At each end of its stroke an air cylinder's piston has to land softly, at 0.04 J with 113 N of air force still pushing. The stop is pushed by hand on to a metal stub. From the stub's base, the neck is 7.4 mm across and 0.6 mm long, and a collar of 8 mm follows, ending at 0.9 mm. The face that it meets is flat metal. It lives in a 12 mm bore, and air has to get past it and under its face at once when the piston starts back. Metal must not touch metal, and the neighbours are sized for about 500 N. Temperatures run from -10 to 60 °C, with a film of grease. Each cylinder takes two alike, so 10,000 a year.

TPU of about 95 Shore A is stiff enough to stop the blow in a short way and elastic enough to snap on. A lip 0.6 mm thick with a 7.4 mm bore stretches 8% over the collar and sits in the neck. Above it the bore opens to 8.2 mm, clear of the collar.

At 1.4 mm thick, the face stands 0.5 mm beyond the metal. I estimate 1,500 N/mm; the ring then gives 0.32 mm at 480 N and takes up 77 mJ, which covers 40 mJ from the load and 36 mJ from the air. That stiffness has to be tested.

An outside diameter of 10.8 mm leaves 0.6 mm all round for air. Four vents, 1 mm wide and 0.3 mm deep, carry it across the face. The bore only widens from the flat back to the face, so the mould parts at the back and needs no slides.

CAD program (build123d, mm):

```python
"""Cushion."""

from build123d import *

CUSHION_D = 10.8
CUSHION_T = 1.4
CUSHION_LIP = 0.6  # snaps into the neck of a stub, on the guide and on the piston
CUSHION_BORE = 8.2
CUSHION_VENTS = 4
CUSHION_VENT_W = 1
CUSHION_VENT_DEPTH = 0.3
STUB_NECK_D = 7.4
UP = (Align.CENTER, Align.CENTER, Align.MIN)
DOWN = (Align.CENTER, Align.CENTER, Align.MAX)

with BuildPart() as cushion:
    Cylinder(CUSHION_D / 2, CUSHION_T, align=UP)
    with Locations((0, 0, CUSHION_T)):
        CounterBoreHole(STUB_NECK_D / 2, CUSHION_BORE / 2, CUSHION_T - CUSHION_LIP, CUSHION_T)
        with PolarLocations(CUSHION_BORE / 2, CUSHION_VENTS, 180 / CUSHION_VENTS):
            Box(CUSHION_D / 2, CUSHION_VENT_W, CUSHION_VENT_DEPTH, align=DOWN, mode=Mode.SUBTRACT)

result = cushion.part
```
